The tracks of a 15 t vehicle throw mud up and forward, towards its windscreens. A guard at the front end of each fender has to catch it.

Measure from the underside of the fender's front edge, 1,264 mm above the ground, on the fender's centre line.
- The fender is 6 mm steel plate. It has three M6 threads, 35 mm behind its edge: one on the centre line and one 200 mm to each side.
- The hull's side is 275 mm inboard, and the fender's outer edge 285 mm outboard. The track reaches from 240 mm inboard to 300 mm outboard.
- The hull's nose is 390 mm ahead and must stay the foremost point.
- Catch mud down to at least 300 mm below the fender, but stay 800 mm clear of the ground, for climbing banks.
- It must come off with one spanner.
- 40 a year.

One sheet with one bend does this, so I cut it from 3 mm mild steel by laser and fold it on the brake with a 6 mm inside radius. No tool is needed for 40 a year, and a bent guard can be beaten straight.

The top tongue reaches 70 mm under the fender, which puts the three 6.6 mm holes in its middle. It runs 60 mm out past the edge. From there the flap falls 370 mm while it goes 270 mm further forward, about 54° below level, so mud that hits it is turned down. Its hem ends 330 mm ahead of the fender, 60 mm short of the nose, and about 890 mm above the ground.

A width of 540 mm leaves 5 mm to the hull's side and 15 mm to the fender's outer edge. The outermost 30 mm of the track stay uncovered; to cover them, the guard would have to stand out past the fender. It weighs about 7.5 kg.

CAD program (build123d, mm):

```python
"""Front mudguard."""

import math
from build123d import *

SHEET_T = 3
GUARD_W = 540
GUARD_BOLTS = (-200, 0, 200)
GUARD_BOLT_Y = 35
FRONT_FLAP = [(70, 0), (-60, 0), (-330, -370)]
UP = Vector(0, 0, 1)
ON_BASE = (Align.CENTER, Align.CENTER, Align.MIN)
CUT = Mode.SUBTRACT


def frame(at=(0, 0, 0), z=UP, x=None):
    return Plane(origin=at, x_dir=x, z_dir=z).location


def outline(*points, mode=Mode.ADD):
    turning = sum(a[0] * b[1] - b[0] * a[1] for a, b in zip(points, points[1:] + points[:1]))
    return Polygon(*(points if turning > 0 else points[::-1]), align=None, mode=mode)


def rod(d, a, b, mode=Mode.ADD):
    with Locations(frame(a, Vector(b) - Vector(a))):
        Cylinder(d / 2, math.dist(a, b), align=ON_BASE, mode=mode)


def folded(points, t, r, plane=Plane.XY):
    """Section of a bent sheet: t thick to the left of the line through points, with inside radius r."""
    line = [Vector(p) for p in points]
    ways = [(b - a).normalized() for a, b in zip(line, line[1:])]
    lefts = [UP.cross(w) for w in ways]
    other = [p + (m + n) * (t / (1 + m.dot(n))) for p, m, n in zip(line, lefts[:1] + lefts, lefts + lefts[-1:])]
    with BuildSketch(plane) as section:
        outline(*[(p.X, p.Y) for p in line + other[::-1]])
        for p, q, u, v in zip(line[1:], other[1:], ways, ways[1:]):
            for corner, radius in zip((p, q), (r + t, r) if u.cross(v).Z > 0 else (r, r + t)):
                fillet(section.vertices().sort_by_distance(corner)[0], radius)
    return section.sketch


def mudguard(flap):
    """Its top lies under the fender's end; z runs across the vehicle."""
    extrude(folded(flap, SHEET_T, 6), GUARD_W / 2, both=True)
    for across in GUARD_BOLTS:
        rod(6.6, (GUARD_BOLT_Y, 0, across), (GUARD_BOLT_Y, -SHEET_T, across), CUT)


with BuildPart() as front_mudguard:
    mudguard(FRONT_FLAP)

result = front_mudguard.part
```
